A folding drone arm has a fixed inner half, and this tube is its span from the body to the folding joint. Measured from the aircraft's centre, a split clamp of 40 mm bore grips it from 100 to 170 mm, with a 4 mm dowel from below at 135 mm to stop it turning, and the joint's sleeve, of 40.1 mm bore, is bonded over it from 328 mm to a stop at 398 mm, with 3.2 mm rivets at 338 and 370 mm on top, bottom and both sides. The rotor lifts up to 173 N at 900 mm, a cable loom with a 21 × 10 mm plug must pass through, and the 1,200 pieces a year may cost €10 each.

The clamp and sleeve fix the outside at 40 mm, which leaves the wall and the material. Bending is worst where the tube leaves the clamp: 173 N × 730 mm = 126 N m. With a 2 mm wall the section modulus is 2,160 mm³ and the stress 58 MPa.

Phenolic laminate breaks at about 100 MPa, so the plain tube holds; the rivet holes still need a load test. Stock tube sawn to length should meet the €10. Carbon would be several times stiffer but would break that price; the softer arm is the trade-off, and has to be proven in flight.

The bore of 36 mm passes the plug easily. The tube is 299 mm long, from 99 to 398 mm, so it fills the clamp. Eight 3.3 mm rivet holes and one 4.1 mm dowel hole are drilled in a jig, each through one wall only.

CAD program (build123d, mm):

```python
"""Inner tube, along x; x = 0 is its inner end, 99 mm from the aircraft's centre, and z points up."""

from build123d import *

TUBE_D = 40
TUBE_WALL = 2
INNER_FROM = 99
INNER_TO = 398
RIVET_HOLE = 3.3
CLAMP_R = 135
KEY_D = 4
FOLD_R = 412
SLEEVE_RIVETS = (-74, -42)
UP = (Align.CENTER, Align.CENTER, Align.MIN)
CUT = Mode.SUBTRACT
RIVET_SPOTS = [(x, angle) for angle in (0, 90, 180, 270) for x in SLEEVE_RIVETS]
INNER_HOLES = [(FOLD_R + x - INNER_FROM, RIVET_HOLE, angle) for x, angle in RIVET_SPOTS] + [(CLAMP_R - INNER_FROM, KEY_D + 0.1, 180)]
d = TUBE_D
wall = TUBE_WALL
length = INNER_TO - INNER_FROM
holes = INNER_HOLES

with BuildPart() as part:
    with BuildSketch(Plane.YZ):
        Circle(d / 2)
        Circle(d / 2 - wall, mode=CUT)
    extrude(amount=length)
    for x, hole, angle in holes:
        with Locations(Location((x, 0, 0), (angle, 0, 0))):
            Cylinder(hole / 2, d, align=UP, mode=CUT)

result = part.part
```
